Needed: the clamp that fixes a servo motor's 19 mm shaft inside a gearhead's hollow input shaft. It has to pass 1 N m at up to 7,300 rpm, so balance matters.

The hollow shaft's end is 23 mm outside, about 2 mm thick, and split into four jaws. The clamp sits on it between a shoulder and a retaining ring, 14 mm apart. Take z = 0 midway between them, with the shaft along z. A fixed bore of 50 mm surrounds the clamp.

The fitter reaches it only from above (+y), through a 6.8 mm hole on the line x 16, z 0, with a 4 mm hexagon key. We build 800 gearheads a year with one clamp in each.

One screw reached from above means a collar slit on one side. It is turned from tempered 42CrMo4 bar, 44 mm outside and 14 mm wide to fill its place, then drilled, tapped, slit 1.5 mm wide and blackened.

The M5 screw crosses the slit at x 16, in line with the access hole, and leaves at least 1.2 mm of steel beside the 23 mm bore. Its head seats at y 5.5, in a pocket open to the rim. An M5 × 16 then has almost 10 mm of thread beyond the slit, and its tip stays inside the collar.

At 8 N m the screw pulls about 8.9 kN. Even as a plain two-sided nip that holds 2 × 0.15 × 8.9 kN × 9.5 mm = 25 N m, so the stiffness of the jaws can take its share.

Slit and pocket make that side light. Three 5 mm holes on a 34 mm circle, opposite, bring the balance back.

CAD program (build123d, mm):

```python
"""Clamp collar."""

import math
from build123d import *

BREAK = 0.3  # broken edges
LEAD = 0.5  # lead-in chamfers
CLEARANCE = {4: 4.5, 5: 5.5}
COUNTERBORE = {4: 7.5, 5: 9}
CLAMP_HUB_D = 23
SLIT_W = 1.5
CLAMP_W = 14
CLAMP_D = 44
CLAMP_SCREW_D = 5
CLAMP_OFFSET = 16
CLAMP_SEAT = 5.5
BALANCE_HOLE_D, BALANCE_CIRCLE, BALANCE_ANGLES = 5, 34, (156, 198, 240)  # they balance the slit and the screw's seat
CLAMP_OUTSIDE = [(CLAMP_D, CLAMP_W / 2, LEAD), (CLAMP_D, -CLAMP_W / 2, LEAD)]
CLAMP_BORE = [(CLAMP_HUB_D, CLAMP_W / 2, BREAK), (CLAMP_HUB_D, -CLAMP_W / 2, BREAK)]
FROM_BELOW = (Align.CENTER, Align.CENTER, Align.MIN)


def with_edges(corners):
    """A contour with its square corners chamfered or rounded: each point as radius + z j, with the centre of the arc that reaches it."""
    points, path = [complex(d / 2, z) for d, z, *_ in corners], []
    for k, (here, (_, _, *edge)) in enumerate(zip(points, corners)):
        if edge:
            back, on = (edge[0] * (p - here) / abs(p - here) for p in (points[k - 1], points[(k + 1) % len(points)]))
            path += [(here + back, None), (here + on, here + back + on if "round" in edge else None)]
        else:
            path.append((here, None))
    return path


def half_section(outside, bore):
    """The sketch between an outside and a bore contour."""
    path = with_edges([*outside, *reversed(bore)])
    with BuildSketch(Plane.XZ) as section:
        with BuildLine():
            for (start, _), (end, centre) in zip(path, path[1:] + path[:1]):
                if centre is None:
                    Line((start.real, start.imag), (end.real, end.imag))
                else:
                    middle = centre + (start + end - 2 * centre) / math.sqrt(2)
                    ThreePointArc(*[(p.real, p.imag) for p in (start, middle, end)])
        make_face()
    return section.sketch


def on_circle(circle_d, angles):
    return [(circle_d / 2 * math.cos(math.radians(a)), circle_d / 2 * math.sin(math.radians(a))) for a in angles]


with BuildPart() as collar:
    revolve(half_section(CLAMP_OUTSIDE, CLAMP_BORE), Axis.Z)
    Box(CLAMP_D, SLIT_W, CLAMP_W, align=(Align.MIN, Align.CENTER, Align.CENTER), mode=Mode.SUBTRACT)
    with Locations(Location((CLAMP_OFFSET, 0, 0), (-90, 0, 0))):
        Cylinder(CLAMP_SCREW_D / 2, CLAMP_D, mode=Mode.SUBTRACT)
        Cylinder(CLEARANCE[CLAMP_SCREW_D] / 2, CLAMP_D, align=FROM_BELOW, mode=Mode.SUBTRACT)
    with BuildSketch(Plane.XZ.offset(-CLAMP_SEAT)):  # seat of the screw's head, open to the rim
        SlotCenterPoint((CLAMP_D / 2, 0), (CLAMP_OFFSET, 0), COUNTERBORE[CLAMP_SCREW_D])
    extrude(amount=-CLAMP_D, mode=Mode.SUBTRACT)
    with Locations(*on_circle(BALANCE_CIRCLE, BALANCE_ANGLES)):
        Hole(BALANCE_HOLE_D / 2)

result = collar.part
```
